Buyers judge a camera drone by its top cover, which is offered in several colours and keeps dust and fingers off the electronics. From the craft's centre, nose toward −y, its lower edge meets the rim of the hull, up to 96 mm wide, and runs from y −102 over the camera mount to y 76; it rests on four posts with M3 threads, at (±40.5, −54), 12 mm above that edge, and at (±36, 20), 18 mm above it. Under it stand boards 56 mm square about the centre with aerials up to 38 mm above the edge, and leads up to 25 mm high toward the nose, 22 mm toward the tail and 33 mm close to the boards' edges, at (32, 0) and (7, 32). The lowest board has a tab 44 mm wide that reaches y 42. It must pass radio signals, come off for service with a hex key, and stand landings at 10 g; 2,000 a year.

A radio-transparent, painted cover with a formed surface points to injection moulding in PC-ABS: tough, and it takes paint well. One mould then serves every colour.

The wall is 1.5 mm. The crown rises to 64 mm above the edge, well over the aerials. The side walls lean inward as they rise, which gives the mould its draft. Creases along the crown stiffen the thin shell; the upper ones are crisp outside and rounded 1 mm inside.

The posts stand far below the outer surface, so each screw goes down a well. Its floor, 1.5 mm thick with a 3.4 mm hole, rests on the post. The well is 8.4 mm across at the bottom and widens upward, so a cap screw, its washer and a key fit and the core pulls out. The well walls run into the side of the shell and brace it where it is clamped.

The model, in build123d:

```python
"""Canopy. x and y run from the craft's centre; the lower edge lies at z = 76 (ROOT_TOP), not at z = 0."""

import functools
import math
from build123d import *

ROOT_TOP = 76
SHELL = 1.5  # wall of the moulded covers
DRAFT = 1
INSIDE_ROUND = 1
M3_CLEAR = 3.4
RIM = [(0, -102), (9, -101.5), (17.5, -99), (23, -92), (27, -81), (29.5, -72), (33, -65.5), (40, -62), (46.5, -58), (48, -52), (45, -38), (42, -22),
       (41, -5), (41.7, 12), (43, 24), (42.7, 31.5), (39, 39), (32.5, 47.5), (27.5, 57), (23, 66), (16, 73), (8, 75.5), (0, 76)]
WALL_TOP, WALL_PIVOT, WALL_SHRINK = 146, -50, (0.86, 0.88)  # the side wall leans in toward this point of the centre line
CROWN = [(-106, 79, 17.5, 75, 19.5, 70, 27, 66, 58), (-100, 92, 18, 87.5, 20, 80, 27, 76, 64), (-92, 104.5, 18.5, 100.5, 21.5, 87, 29, 83, 69),
         (-76, 117, 21.5, 113, 25, 94.5, 33, 90.5, 76), (-54, 127.5, 24.5, 123.5, 28.5, 102, 38, 97, 84), (-38, 133, 25, 129.5, 30, 107.5, 38.5, 103.5, 88),
         (-20, 137.5, 24.5, 133.5, 30, 112, 38.5, 108.5, 96), (0, 139.5, 22, 136.5, 28, 115.5, 36.5, 111, 99), (20, 140, 18.5, 138, 25, 117, 32, 106, 80),
         (36, 139, 15.5, 137, 22, 118, 28.5, 106, 70), (50, 136, 14, 133.5, 19.5, 118.5, 25, 106, 66), (62, 124, 13, 121, 17.5, 109, 23, 99, 63),
         (72, 104, 12, 101, 16, 92, 22, 84, 60), (80, 82, 11, 79, 15, 72, 21, 67, 56)]
CROWN_HALF, CROWN_FOOT, SHOULDER_BLEND, CREASE_BLEND = 52, 48, 2.5, 1
WELLS, WELL_D = [(40.5, -54, 12), (36, 20, 18)], 8.4  # x, y and the length of the post under it
UP, DOWN = (Align.CENTER, Align.CENTER, Align.MIN), (Align.CENTER, Align.CENTER, Align.MAX)


def faired(rows, count):
    """Rows at even steps of their first size, on smooth curves through the given rows."""
    steps = [b[0] - a[0] for a, b in zip(rows, rows[1:])]
    rates = [[(v - u) / h for u, v in zip(a, b)] for a, b, h in zip(rows, rows[1:], steps)]
    slopes = [rates[0], *([(p * k + q * h) / (h + k) for p, q in zip(a, b)] for a, b, h, k in zip(rates, rates[1:], steps, steps[1:])), rates[-1]]
    out = []
    for i in range(count):
        s, k = i * sum(steps) / (count - 1), 0
        while k < len(steps) - 1 and s > steps[k]:
            s, k = s - steps[k], k + 1
        t, h = s / steps[k], steps[k]
        out.append([(1 + 2 * t) * (1 - t) ** 2 * a + t * (1 - t) ** 2 * h * p + t * t * (3 - 2 * t) * b + t * t * (t - 1) * h * q
                    for a, b, p, q in zip(rows[k], rows[k + 1], slopes[k], slopes[k + 1])])
    return out


def both_sides(half):
    """Places on the +x side, followed by their mirror images."""
    return [*half, *((-p[0], *p[1:]) for p in reversed(half) if p[0])]


def contour(half, z, inset=0.0, pace=None):
    """A level face inside a smooth, symmetric outline; outlines that are lofted together share one pace."""
    points, marks = [Vector(x, y, z) for x, y in both_sides(half)], [Vector(p) for p in both_sides(pace or half)]
    run = [sum((marks[(i + 1) % len(marks)] - marks[i]).length for i in range(k)) for k in range(len(marks) + 1)]
    curve = Edge.make_spline(points, periodic=True, parameters=run)
    inward = [Vector(0, 0, 1).cross(curve.tangent_at(p)) for p in points]
    return Face(Wire([Edge.make_spline([p + n * inset for p, n in zip(points, inward)], periodic=True, parameters=run)]))


@functools.cache
def canopy_body(wall=0.0):
    """The crown, lofted from nose to tail, inside the leaning side wall; with wall, the room so far inside it."""
    net = [[Vector(0, r[0], 2 * r[1] - r[3]), *(Vector(r[k], r[0], r[k + 1]) for k in (2, 4, 6)), Vector(CROWN_HALF, r[0], r[8])] for r in faired(CROWN, 32)]
    other, sections = lambda p: Vector(-p.X, p.Y, p.Z), []
    for k, points in enumerate(net):
        legs = []
        for i in range(4):
            way = (points[i + 1] - points[i]).normalized()
            inward = Vector(way.Z, 0, -way.X)
            run = sum((net[min(k + 1, len(net) - 1)][j] - net[max(k - 1, 0)][j] for j in (i, i + 1)), Vector())
            legs.append((inward, wall * math.hypot(1, run.dot(inward) / run.Y)))
        shifts = [Vector(0, 0, legs[0][1] / legs[0][0].Z), *((m + n) * ((a + b) / 2 / (1 + m.dot(n))) for (m, a), (n, b) in zip(legs, legs[1:])), legs[-1][0] * legs[-1][1]]
        peak, crease, flank, bulge, skirt = (p + s for p, s in zip(points, shifts))
        foot = Vector(skirt.X, skirt.Y, CROWN_FOOT)
        above, below = (flank + (p - flank).normalized() * CREASE_BLEND for p in (crease, bulge))
        half = [(crease, above), (above, flank, below), (below, bulge, skirt), (skirt, foot)]
        curves = [(other(crease), peak, crease), *half, (foot, other(foot)), *([other(p) for p in reversed(c)] for c in reversed(half))]
        sections.append(Face(Wire([Edge.make_bezier(*c) if len(c) > 2 else Edge.make_line(*c) for c in curves])))
    top = [(x * WALL_SHRINK[0], WALL_PIVOT + (y - WALL_PIVOT) * WALL_SHRINK[1]) for x, y in RIM]
    with BuildPart(mode=Mode.PRIVATE) as body:
        loft([contour(RIM, ROOT_TOP - wall / 10, wall), contour(top, WALL_TOP, wall, RIM)], ruled=True)
        loft(sections, mode=Mode.INTERSECT)
        side = max(body.faces().filter_by(GeomType.PLANE, reverse=True), key=lambda f: f.bounding_box().size.X)
        shoulder = [e for e in side.edges() if e.bounding_box().min.Z > ROOT_TOP + 1]
        if not wall:
            fillet(shoulder, SHOULDER_BLEND)
        elif wall == SHELL:  # the upper creases are crisp outside; inside they and the shoulders are round
            fillet([*shoulder, *body.edges().sort_by(lambda e: e.bounding_box().max.Z)[-2:]], INSIDE_ROUND)
    return body.part


@functools.cache
def make_canopy():
    wells = [(x, y, ROOT_TOP + post) for x, y, post in both_sides(WELLS)]
    with BuildPart() as canopy:
        add(canopy_body())
        with BuildPart(mode=Mode.SUBTRACT):  # the room, less the walls of the screw wells
            add(canopy_body(SHELL))
            for x, y, z in wells:
                with BuildSketch(Plane.XY.offset(z)):
                    with Locations((x, y)):
                        RectangleRounded(WELL_D + 2 * SHELL, WELL_D + 2 * SHELL, WELL_D / 2 + 1)
                    with Locations((x + math.copysign(5, x), y - 3 * (y < 0))):
                        Rectangle(10, WELL_D + (6 if y < 0 else 0))
                extrude(amount=22, taper=-DRAFT, mode=Mode.SUBTRACT)
        with Locations(*((x, y, z + SHELL) for x, y, z in wells)):
            Cone(WELL_D / 2, WELL_D / 2 + 0.4, 26, align=UP, mode=Mode.SUBTRACT)
            Cylinder(M3_CLEAR / 2, SHELL, align=DOWN, mode=Mode.SUBTRACT)
    return canopy.part


result = make_canopy()
```
